Design the outer wall of a robot's track unit; we need four a year. It stands inside a belt loop whose inner face runs 62.7 mm from two axes at x = -180 and 180, y = 0. A bearing housing with a 52 mm spigot and, on the inside, a 70 mm flange sits at -180, held by four M3 on a 62 mm circle at 45°. The one at 180 has the same spigot and a 78 mm flange, slides 2 mm either way, and clamps with M4 at (±15, ±31) from its axis; its cam bears on a 4 mm pin at (153.5, -31). Cross members 8 mm thick meet the inside at x = -112, -38, 26 and 90, with M3 threads at y = 30, 15 and -32, the last three also at -47, and 4 mm dowels, which stand out 2.5 mm, at (-112, 0) and (90, 0). A belt rail fits below y = -56.5, with M4 at y = -49, x = -120 to 120 in steps of 60. A knock bends the plate in its plane with 90 N m. Keep it light.

A flat 6061-T6 plate, 4 mm thick, suits four a year: the outline is laser-cut, then bores, slots and countersinks are machined in one set-up, and the pockets, the blind dowel holes and the fixed bore's lead-in, which open on the inside, in a second.

The rounded ends have a 62 mm radius about centres 357 mm apart, not 360. With the sliding axis 2 mm inward, the belt's inner face is at 240.7 mm and the plate ends at 240.5. The lower edge is cut straight at -56.5 to sit on the rail.

The sliding housing gets a slot 52 mm wide with 4 mm of travel, and its clamp screws get matching slots.

Five pockets, 2 mm deep, lighten the inside by about 21,200 x 2 x 0.0027 = 114 g. Ribs 14 mm wide stay under the cross members, so the countersinks keep full thickness. The weakest section, at a rail screw's hole below a pocket, has a modulus of about 5,500 mm³, so 90 N m gives 16 MPa.

The part in CadQuery (millimetres):

```python
"""Outer side plate."""

import math
import cadquery as cq

CLEAR = {3: 3.4, 4: 4.5, 5: 5.5, 6: 6.6}
SUNK_HEAD = 2.24  # ISO 10642 head, in diameters
PRESS = 0.02
DOWEL = 4
BLIND_DEPTH = 3
LEAD_IN = 0.4  # chamfer at the mouth of a seat
WHEELBASE = 360
PLATE = 4
SIDE_PLATE_CENTRES, SIDE_PLATE_R, SIDE_PLATE_BOTTOM = 357, 62, -56.5
POCKET_FIELD, POCKET_Y, POCKET_RIB, POCKET_DEPTH, POCKET_CORNER = (274, 98), 8, 14, 2, 6  # lighten the outer plate from inside
MEMBER_XS = [-38 + 64 * k for k in range(3)]
MEMBER_OUTER_YS = (30, 15, -32, -47)
MEMBER_OUTER_DOWEL_Y = 0
BRACKET_X = -112
BRACKET_OUTER_YS = MEMBER_OUTER_YS[:3]
RAIL_XS, RAIL_SCREW_Y = [60 * k for k in range(-2, 3)], -49
SLIDE_TRAVEL = 4
CAM_LOW = 7
CAM_HIGH = 12
CAM_MIDDLE = (CAM_LOW + CAM_HIGH) / 2
SLIDING_SCREW_PITCH = (30, 62)
HOUSING_SPIGOT = 52
HOUSING_SCREW_R, HOUSING_SCREWS = 31, 4
PLATE_BACK = cq.Plane(origin=(0, 0, -PLATE), xDir=(1, 0, 0), normal=(0, 0, -1))  # the inward face of a plate


def polar(radius, degrees):
    return radius * math.cos(math.radians(degrees)), radius * math.sin(math.radians(degrees))


def ring_of(radius, count, start=0):
    return [polar(radius, start + 360 * k / count) for k in range(count)]


def corners_of(size, inset):
    return [(sx * (size[0] / 2 - inset), sy * (size[1] / 2 - inset)) for sx in (-1, 1) for sy in (-1, 1)]


def countersunk_hole(points, d):
    return points.cskHole(CLEAR[d], SUNK_HEAD * d, 90)


def seat(points, d, depth=None):
    return points.cskHole(d, d + 2 * LEAD_IN, 90, depth)


ENDS = (-1, 1)  # the driven axis, the idling axis
AXIS_XS = [end * WHEELBASE / 2 for end in ENDS]
HOUSING_HOLES = ring_of(HOUSING_SCREW_R, HOUSING_SCREWS, 45)
RAIL_HOLES = [(x, RAIL_SCREW_Y) for x in RAIL_XS]
BULKHEAD_XS = [BRACKET_X] + MEMBER_XS
OUTER_FRAME_HOLES = [(BRACKET_X, y) for y in BRACKET_OUTER_YS] + [(x, y) for x in MEMBER_XS for y in MEMBER_OUTER_YS]
OUTER_DOWEL_HOLES = [(x, MEMBER_OUTER_DOWEL_Y) for x in (BRACKET_X, MEMBER_XS[-1])]
SLIDING_HOUSING_HOLES = corners_of(SLIDING_SCREW_PITCH, 0)[::-1]  # the last one is the cam's pivot


def at_driven_axis(points):
    return [(AXIS_XS[0] - x, y) for x, y in points]


def at_idling_axis(points):
    return [(AXIS_XS[1] + x, y) for x, y in points]


OUTER_CLAMPS = at_idling_axis(SLIDING_HOUSING_HOLES)
OUTER_CAM_PIN = (OUTER_CLAMPS[-1][0] - CAM_MIDDLE - DOWEL / 2, OUTER_CLAMPS[-1][1])


def side_plate_blank():
    below = cq.Workplane("XY", origin=(0, SIDE_PLATE_BOTTOM - SIDE_PLATE_R, -PLATE)).box(
        2 * WHEELBASE, SIDE_PLATE_R, PLATE, centered=(True, False, False)
    )
    return (
        cq.Workplane("XY")
        .slot2D(SIDE_PLATE_CENTRES + 2 * SIDE_PLATE_R, 2 * SIDE_PLATE_R)
        .extrude(-PLATE)
        .cut(below)  # the rail lies under this edge
    )


def plate_pockets():
    """Between the bearing housings, with a rib left under each cross member."""
    floor = cq.Workplane("XY", origin=(0, POCKET_Y, -PLATE))
    ribs = floor.pushPoints([(x, 0) for x in BULKHEAD_XS]).rect(POCKET_RIB, POCKET_FIELD[1]).extrude(POCKET_DEPTH)
    field = cq.Workplane("XY", origin=(0, POCKET_Y, -PLATE)).rect(*POCKET_FIELD).extrude(POCKET_DEPTH)
    return field.cut(ribs).edges("|Z").fillet(POCKET_CORNER)


plate = (
    side_plate_blank()
    .cut(plate_pockets())
    .pushPoints([(AXIS_XS[1], 0)])
    .slot2D(SLIDE_TRAVEL + HOUSING_SPIGOT, HOUSING_SPIGOT)
    .cutBlind(-PLATE)
    .pushPoints(OUTER_CLAMPS)
    .slot2D(SLIDE_TRAVEL + CLEAR[4], CLEAR[4])
    .cutBlind(-PLATE)
    .pushPoints([OUTER_CAM_PIN])
    .hole(DOWEL - PRESS)
)
plate = countersunk_hole(plate.pushPoints(OUTER_FRAME_HOLES + at_driven_axis(HOUSING_HOLES)), 3)
plate = countersunk_hole(plate.pushPoints(RAIL_HOLES), 4)

back = plate.copyWorkplane(cq.Workplane(PLATE_BACK))
plate = seat(back.pushPoints([(AXIS_XS[0], 0)]), HOUSING_SPIGOT)
plate = plate.pushPoints([(x, -y) for x, y in OUTER_DOWEL_HOLES]).hole(DOWEL, BLIND_DEPTH)

result = plate
```
